- Job: stop a battery pack from rattling in its bay in a floor robot.
- The pack is 75.2 × 67.6 mm in plan and weighs 410 g. It goes in from below, and a cover holds it up.
- Datum: centre of the pack's top face. The bay's ceiling is 1.4 mm above it.
- A connector opening, 19 × 8 mm, is centred at (4.7, 24.1) and must stay free.
- The pack may be changed a few times in its life, so the part should stay with it.
- Dry, up to about 50 °C.
- 300,000 are needed a year.

The gap is 1.4 mm and varies with the pack's sleeve and the moulded bay, so the part has to be soft. A 2 mm foam sheet is squeezed by 0.6 mm, or 30 %, and still has travel left both ways.

At 40 × 20 mm it covers 8 cm². A soft foam that gives about 10 kPa at that squeeze presses with 8 N, twice the pack's 4 N weight, without making the cover hard to close. Centred on the pack, it ends 10 mm short of the connector opening.

It is cut from adhesive-backed sheet with a steel-rule die, which costs little and needs no mould. Stuck to the pack's top face, it comes out with the pack. The 2 mm corner radii leave no sharp corner to peel when the pack slides in.

The part in CadQuery (millimetres):

```python
"""Battery pad."""

import cadquery as cq

PACK_PAD_T = 2

result = (
    cq.Workplane("XY")
    .rect(40, 20)
    .extrude(PACK_PAD_T)
    .edges("|Z")
    .fillet(2)
)
```
